Between a robot wrist's fork cheeks, 74 mm either side of the middle, swings a housing that carries the last reducer and 180 kg beyond it. The datum is where its swing axis crosses the tool axis. It swings 125° each way; the cheeks' noses are rounded to at most 111 mm about the swing axis, and the fork's throat lies at 156 mm, relieved where the housing's front dips in. On the left, the driving reducer's output, 156 mm across, ends at 38 mm and bolts on with twelve M10 on a 132 mm circle, in three groups of four 16° apart, one group centred straight behind; its fixed 178 mm body surrounds that output down to 44 mm. On the right, a 65 x 90 x 13 bearing and a 7 mm seal run on a fixed stub. Ahead, at 145 mm, the tool reducer centres on 160 mm with 24 M8 on 184; its inner end reaches back to 102 mm at 120 mm across, and to 47 mm at 56 mm across. A bevel pair turns in grease at the centre, and a gauge pin finds zero on the right face, 61 mm behind and 13 mm above. Peak swing torque is 2.7 kN m; 1,500 a year.

Three bores on two crossing axes round a closed gear room call for a casting, and weight at the wrist calls for aluminium. I sand-cast A356 round one core and mill the seats.

The flat sides stand at ±70, 4 mm clear of each cheek. A pocket of 181 mm on the left lets the fixed body sit inside the housing with 1.5 mm all round, which keeps the wrist narrow. Its floor is 30 mm thick under the screws, so the M10 holes, 26 mm deep, stay blind and no grease creeps along them. Between the two foremost holes it thins to 4 mm over the tool reducer's tunnel, which passes 2.6 mm from them. At 40 kN a screw, friction holds 12 × 40 × 0.12 × 0.066 = 3.8 kN m against 2.7.

On the right, one 90 mm bore takes bearing, circlip and seal. The front is a barrel of 202 mm with the 160 mm seat in it, and the back is domed to swing in the fork. Sunk ports above and below serve for filling and draining, and a small V in the right face receives the gauge pin.

The part in build123d (millimetres):

```python
"""Swing housing."""

import math
from bisect import bisect
from collections import namedtuple
from functools import cache
from itertools import accumulate
from build123d import *

PITCH = {3: 0.5, 4: 0.7, 5: 0.8, 6: 1, 8: 1.25, 10: 1.5, 12: 1.75, 16: 2, 20: 2.5}  # ISO 261
CLEAR = {3: 3.4, 4: 4.5, 5: 5.5, 6: 6.6, 8: 9, 10: 11, 12: 13.5, 16: 17.5, 24: 26}  # ISO 273
LEAD_IN = 0.8
ALLOY_TIGHT = 0.024
BORE_CLIP = {35: (1.5, 37, 1.6), 68: (2.5, 71, 2.65), 90: (3, 93.5, 3.15)}  # DIN 472: thickness, groove diameter, groove width
NOTCH_LENGTH = 8
NOTCH_DEPTH = 2
Holes = namedtuple("Holes", "at spots d depth tap thread pitch seat", defaults=(0, 0, 0, None))  # into the face `at`; seat: a counterbore's diameter and depth
Bore = namedtuple("Bore", "at steps")  # into the face `at`; steps: diameter and depth, from the mouth inward


def up(x=0, y=0, z=0):
    return Plane((x, y, z), (1, 0, 0), (0, 0, 1))


def down(x=0, y=0, z=0):
    return Plane((x, y, z), (1, 0, 0), (0, 0, -1))


def left(x=0, y=0, z=0):
    return Plane((x, y, z), (1, 0, 0), (0, 1, 0))


def right(x=0, y=0, z=0):
    return Plane((x, y, z), (1, 0, 0), (0, -1, 0))


def ahead(x=0, y=0, z=0):
    return Plane((x, y, z), (0, 1, 0), (1, 0, 0))


def polar(r, degrees, x=0, y=0):
    return x + r * math.cos(math.radians(degrees)), y + r * math.sin(math.radians(degrees))


def ring(d, count, start=0):
    return [polar(d / 2, start + 360 * k / count) for k in range(count)]


def triple(d, count, step, turn=0):
    """Three groups of screws, between the cranks of a cycloidal reducer."""
    return [polar(d / 2, turn + group + step * (k - (count - 1) / 2)) for group in (60, 180, 300) for k in range(count)]


def corners(w, h, x=0, y=0):
    return [(x + a * w / 2, y + b * h / 2) for a, b in ((1, 1), (-1, 1), (-1, -1), (1, -1))]


def oblong(w, h, r, x=0, y=0):
    return [(*p, r) for p in corners(w, h, x, y)]


def tapped(at, spots, size, thread, pitch=None):
    pitch = pitch or PITCH[size]
    return Holes(at, spots, round(size - pitch, 1), thread + math.ceil(3 * pitch), size, thread, pitch)


def cleared(at, spots, size, depth, seat=None):
    return Holes(at, spots, CLEAR[size], depth, seat=seat)


def plugged(at, depth, sunk=0, size=16, spot=(0, 0)):
    """A port for a DIN 908 screw plug."""
    return tapped(at, [spot], size, sunk + size, 1.5 if size > 10 else 1)._replace(depth=depth, seat=(size + 8, sunk) if sunk else None)


ALONG_ARM = Plane.XZ
FORK_OUT = 112
SWING_HALF = 70
BARREL_R = 101
BARREL_START = 112
A5_BODY = 178
A5_FACE = 38
A5_OUTPUT = 156
SWING_ROWS = [(x, low, high, -w, w, 2, 0) for x, low, high, w in [(-99, -108, 132, 113), (40, -109, 134, 114), (70, -106, 131, 111), (98, -103, 119, 105), (125, -99, 99, 99)]]
SWING_FRONT = 145
A6_BODY = 160
A6_BACK = 102
A6_FLANGE_TOP = 168
A5_POCKET = Bore(left(0, SWING_HALF), [(A5_BODY + 3, SWING_HALF - A5_FACE - 4), (A5_OUTPUT, SWING_HALF - A5_FACE)])
A5_OUTPUT_HOLES = cleared(up(z=FORK_OUT - 2), triple(132, 4, 16), 10, FORK_OUT - 2 - A5_FACE, (17, 11))
A5_OUTPUT_TAPS = tapped(left(0, A5_FACE), A5_OUTPUT_HOLES.spots, 10, 21)
SUPPORT_SEAT, SUPPORT_CLIP = Bore(right(0, -SWING_HALF), [(90 - ALLOY_TIGHT, 23.5)]), (right(0, 10.5 - SWING_HALF), 90)
A6_SEAT = Bore(ahead(SWING_FRONT), [(A6_BODY, 20)])
A6_CASE_HOLES = cleared(up(z=A6_FLANGE_TOP), ring(184, 24, 7.5), 8, A6_FLANGE_TOP - SWING_FRONT)
A6_CASE_TAPS = tapped(A6_SEAT.at, A6_CASE_HOLES.spots, 8, 15)
SWING_OIL = plugged(up(40, 0, 139), 60, 8)
SWING_DRAIN = plugged(down(10, 0, -112), 58, 8)
SWING_BLOCKS = {turn: oblong(length, width, 3, 132) for turn, length, width in ((-6, 12, 26), (22, 8, 10), (-28, 6, 4))}  # pads round the barrel
A5_LAND = Plane(right(0, -SWING_HALF).location * Rot(0, 0, 168) * Pos(62, 0))
CUT = Mode.SUBTRACT


def outline(points, at=Plane.XY):
    """A sketch through (x, y) or (x, y, corner radius)."""
    with BuildSketch(at) as sketch:
        with BuildLine():
            Polyline(*[p[:2] for p in points], close=True)
        make_face()
        for x, y, r in [p for p in points if len(p) > 2 and p[2]]:
            fillet(sketch.vertices().sort_by_distance((x, y, 0))[0], r)
    return sketch.sketch


def belted(circles, at=Plane.XY):
    """A sketch drawn taut round (x, y, radius), anticlockwise; a negative radius is a hollow."""
    runs = []
    for (x0, y0, r0), (x1, y1, r1) in zip(circles, circles[1:] + circles[:1]):
        turn = math.degrees(math.atan2(y1 - y0, x1 - x0) - math.acos((r0 - r1) / math.hypot(x1 - x0, y1 - y0)))
        runs.append((polar(r0, turn, x0, y0), polar(r1, turn, x1, y1)))
    with BuildSketch(at) as sketch:
        with BuildLine():
            for (a, b), (c, _) in zip(runs, runs[1:] + runs[:1]):
                Line(a, b)
                TangentArc(b, c, tangent=Vector(b) - Vector(a))
        make_face()
    return sketch.sketch


def prism(points, at, height, mode=Mode.ADD):
    return extrude(outline(points, at), amount=height, dir=at.z_dir, mode=mode)


def turned(profile, at=Plane.XY, mode=Mode.ADD):
    """Revolves (radius, z) about the normal of `at`."""
    return revolve(outline(profile, Plane(at.origin, at.x_dir, -at.y_dir)), Axis(at.origin, at.z_dir), mode=mode)


def sleeve(d, z0, z1, hole=0):
    return [(hole / 2, z0), (d / 2, z0), (d / 2, z1), (hole / 2, z1)]


def boss(at, d, depth, draft=3, mode=Mode.ADD):
    """A cast boss whose top is `at`."""
    return turned([(0, 0), (d / 2, 0), (d / 2 + depth * math.tan(math.radians(draft)), -depth), (0, -depth)], at, mode)


def drafted(circles, at, depth, draft=2, mode=Mode.ADD):
    """A cast pad round circles, whose top is `at`."""
    grown = depth * math.tan(math.radians(draft))
    pad = extrude(belted([(x, y, r + grown) for x, y, r in circles]), amount=depth, taper=draft, mode=Mode.PRIVATE)
    return add(at.offset(-depth).location * pad, mode=mode)


def spots(holes):
    return [Plane(holes.at.location * Pos(x, y)) for x, y in holes.spots]


def drill(*patterns):
    cutters = []
    for holes in patterns:
        steps = ([holes.seat] if holes.seat else []) + ([(holes.tap, holes.thread)] if holes.tap else []) + [(holes.d, holes.depth)]
        tops = [0] + [depth for _, depth in steps]
        with BuildPart() as cutter:
            turned([(0, 0), *(p for (d, depth), top in zip(steps, tops) for p in ((d / 2, -top), (d / 2, -depth))), (0, -holes.depth)])
        cutters += [at.location * cutter.part for at in spots(holes)]
    add(cutters, mode=CUT)


def ledges(steps):
    """Diameter, start, end and lead-in of each step; the way through a bearing's shoulder has no lead-in."""
    return [(d, top, depth, LEAD_IN * (wider - d > 10)) for (d, depth), (wider, top) in zip(steps, [(math.inf, 0), *steps])]


def bore(*bores):
    cutters = []
    for at, steps in bores:
        wall = [p for d, top, depth, lead in ledges(steps) for p in ((d / 2 + lead, -top), (d / 2, -top - lead), (d / 2, -depth))]
        cutters.append(turned([(0, 0), *dict.fromkeys(wall), (0, wall[-1][1])], at, Mode.PRIVATE))
    add(cutters, mode=CUT)


def clip_grooves(*clips):
    for at, d in clips:
        turned(sleeve(BORE_CLIP[d][1], 0, BORE_CLIP[d][2]), at, CUT)


def notch(*lands):
    """A 90 degree V along each land's x, for the pin of a zeroing cartridge."""
    for land in lands:
        drafted([(way * NOTCH_LENGTH / 2, 0, 0.1) for way in (-1, 1)], Plane(land.location * down(z=0.1 - NOTCH_DEPTH).location), NOTCH_DEPTH + 1, 45, CUT)


def section(x, y0, y1, z0, z1, n, mid, slope):
    """The outline across X at x: y0 to y1 wide at height mid, z0 to z1 high. n: 2 an ellipse, 6 nearly square, above and below mid."""
    y, half, edges = (y0 + y1) / 2, (y1 - y0) / 2, []
    for high, power in zip((z1 - mid, z0 - mid), n):
        lean = min(slope * abs(high), 0.6 * half)
        turns = [k * math.pi / 400 for k in range(401)]
        rise = [abs(math.sin(t)) ** (2 / power) if 0 < k < 400 else 0 for k, t in enumerate(turns)]
        fine = [Vector(x, y + (half - lean * r) * math.copysign(abs(math.cos(t)) ** (2 / power), math.cos(t)), mid + high * r) for t, r in zip(turns, rise)]
        run = [0, *accumulate((b - a).length for a, b in zip(fine, fine[1:]))]
        marks = [(bisect(run, s := run[-1] * k / 12) - 1, s) for k in range(1, 12)]
        points = [fine[0], *(fine[i] + (fine[i + 1] - fine[i]) * ((s - run[i]) / (run[i + 1] - run[i])) for i, s in marks), fine[-1]]
        ways = [Vector(0, -lean, way * high).normalized() * (run[-1] / 12) for way in (1, -1)]
        edges.append(Edge.make_spline(points, ways, parameters=list(range(13)), scale=False))
    return Wire(edges)


def rounded(row, depth, dome):
    """Rows that close an end over depth, as a barrel about Z or as a dome."""
    x, y0, y1, z0, z1, n, mid = row
    y = (y0 + y1) / 2
    return [(x + depth * (1 - math.sqrt(1 - f * f)), y + (y0 - y) * f, y + (y1 - y) * f, mid + (z0 - mid) * (f if dome else 1), mid + (z1 - mid) * (f if dome else 1), n, mid)
            for f in (0.08, 0.2, 0.3, 0.4, 0.5, 0.6, 0.7, 0.8, 0.87, 0.93, 0.97, 0.99, 1)]


def even(rows, count):
    """Rows at even steps, on curves through the given ones."""
    flat = [(*r[:5], *r[5], r[6]) for r in rows]
    steps = [math.hypot(b[0] - a[0], max(abs(v - u) for u, v in zip(a[1:5], b[1:5]))) for a, b in zip(flat, flat[1:])]
    rates = [[(v - u) / h for u, v in zip(a, b)] for a, b, h in zip(flat, flat[1:], steps)]
    slopes = [rates[0], *([2 * p * q / (p + q) if p * q > 0 else 0 for p, q in zip(a, b)] for a, b in zip(rates, rates[1:])), rates[-1]]
    out = []
    for i in range(count):
        s, k = i * sum(steps) / (count - 1), 0
        while k < len(steps) - 1 and s > steps[k]:
            s, k = s - steps[k], k + 1
        t, h = s / steps[k], steps[k]
        r = [(1 + 2 * t) * (1 - t) ** 2 * a + t * (1 - t) ** 2 * h * p + t * t * (3 - 2 * t) * b + t * t * (t - 1) * h * q for a, b, p, q in zip(flat[k], flat[k + 1], slopes[k], slopes[k + 1])]
        out.append((*r[:5], (r[5], r[6]), r[7]))
    return out


def body(rows, at=Plane.XY, wall=0, start=0, end=0, dome=False, draft=1.5, count=14):
    """A smooth solid along X through rows (x, y0, y1, z0, z1, n, mid), rounded over start and end; with a wall, the room inside it."""
    rows = [(*r[:5], r[5] if isinstance(r[5], tuple) else (r[5], r[5]), r[6] if len(r) > 6 else (r[3] + r[4]) / 2) for r in rows]
    rows = [(x, y0 + wall, y1 - wall, z0 + wall, z1 - wall, n, mid) for x, y0, y1, z0, z1, n, mid in rows]
    if start:
        rows = rounded((rows[0][0] + wall, *rows[0][1:]), start - wall, dome) + rows[1:]
    if end:
        rows = rows[:-1] + rounded((rows[-1][0] - wall, *rows[-1][1:]), wall - end, dome)[::-1]
    return Solid.make_loft([at * section(*r, math.tan(math.radians(draft))) for r in even(rows, count)])


def swing_flats():
    """The sides of the swing housing, and the shoulders where they run out into its barrel."""
    for side in (-1, 1):
        prism([(-150, side * SWING_HALF), (BARREL_START, side * SWING_HALF, 3), (BARREL_START + 22, side * 130), (-150, side * 130)], up(z=-200), 400, CUT)


@cache
def swing_skin():
    with BuildPart() as swing:
        add(body(SWING_ROWS, ALONG_ARM, start=118, dome=True, count=22))
        turned([(0, BARREL_START - 12), (BARREL_R - 8, BARREL_START - 12), (BARREL_R, BARREL_START + 2), (BARREL_R, SWING_FRONT), (0, SWING_FRONT)], ahead())
        boss(A5_POCKET.at, A5_BODY + 16, SWING_HALF, 1.5)
        for turn, block in SWING_BLOCKS.items():
            drafted(block, Plane(Rot(turn, 0, 0) * right(0, -BARREL_R - 1).location), 10, 12)
        swing_flats()
    return swing.part


@cache
def swing_room():
    with BuildPart() as room:
        extrude(belted([(0, 0, 70), (28, 62, 46)], right(0, 8)), amount=46)
        fillet(room.edges().filter_by(Axis.Y, reverse=True), 16)
        turned([(0, -SWING_HALF - 10), (41, -SWING_HALF - 10), (41, -20), (44, -20), (44, A5_FACE + 4), (0, A5_FACE + 4)], left())
        turned([(0, 10), (34, 10), (34, A6_BACK - 4), (62, A6_BACK - 4), (62, SWING_FRONT - 20), (0, SWING_FRONT - 20)], ahead())
    return room.part


@cache
def swing_casting():
    with BuildPart() as swing:
        add(swing_skin())
        add(swing_room(), mode=CUT)
    return swing.part


with BuildPart() as swing:
    add(swing_casting())
    bore(A5_POCKET, SUPPORT_SEAT, A6_SEAT)
    clip_grooves(SUPPORT_CLIP)
    drill(A5_OUTPUT_TAPS, A6_CASE_TAPS, SWING_OIL, SWING_DRAIN)
    notch(A5_LAND)

result = swing.part
```
